- Stops a shaft-mounted gearmotor from turning with its shaft, yet lets it follow the shaft as the belt is tensioned.
- The gearmotor's arm carries a rubber buffer, 30 mm in diameter and 18 mm long. Its axis is square to the casing wall, 165 mm behind the shaft horizontally. The buffer lies 40 to 58 mm from the wall's outer face.
- It travels 50 mm horizontally. Take the middle of this travel as the datum.
- The buffer's bolt head points at the wall and comes within 33 mm of it. The arm starts 59 mm from the wall.
- Room in height: 41 mm above and below the buffer's axis.
- The limiter slips at 265 N·m, so the buffer pushes up or down with 265 / 0.165 = 1.6 kN. Allow 0.2 kN more for the gearmotor's weight.
- Outside the casing, with some coolant splash.
- 300 a year, one per conveyor.

The buffer needs firm support up and down and freedom along the belt, so it rides in a horizontal slot. The slot has to stand off the wall, in the middle of the buffer's length. A U of 5 mm S235, laser cut, folded twice and welded on by its two legs, does this in one piece.

The outside of its web is 52 mm from the wall, 7 mm clear of the arm. The open space behind it takes the bolt head.

The slot is 85 × 31 mm. Its width gives the 30 mm buffer 1 mm of play, and its length covers 50 mm of travel with 2.5 mm spare at each end.

At 64 mm high, the bracket keeps 16.5 mm of web above and below the slot. Taken as a simple beam 85 mm long, such a strip sees 1,800 × 85 / 4 / (5 × 16.5² / 6) = 169 N/mm², below yield. The legs are loaded on edge, where they are stiffest.

The part in OpenSCAD (millimetres):

```openscad
// Reaction bracket. Welded on the far wall. The buffer rides in its slot, so that the gearmotor floats on the shaft and follows the take-up.

$fn = 96;

BUFFER_D = 30;
BUFFER_PLAY = 1;
REACTION = [126, 52, 64];
REACTION_T = 5;
REACTION_SLOT_L = 85;

length = REACTION[0];
out = REACTION[1];
height = REACTION[2];
bend = 2 * REACTION_T;  // outer radius
eps = 0.01;


// The area within a bend radius r, from y = low up to the web.
module outline(r, low = 0) {
    x = length / 2 - bend;
    hull() {
        for (side = [-1, 1])
            translate([side * x, out - bend]) circle(r);
        translate([-x - r, low]) square([2 * (x + r), out - bend - low]);
    }
}


module slot(overall, width) {
    hull()
        for (side = [-1, 1])
            translate([side * (overall - width) / 2, 0]) circle(d = width);
}


difference() {
    linear_extrude(height, center = true)
        difference() {
            outline(bend);
            outline(bend - REACTION_T, -eps);
        }
    translate([0, out + eps, 0])
        rotate([90, 0, 0])
            linear_extrude(REACTION_T + 2 * eps)
                slot(REACTION_SLOT_L, BUFFER_D + BUFFER_PLAY);
}
```
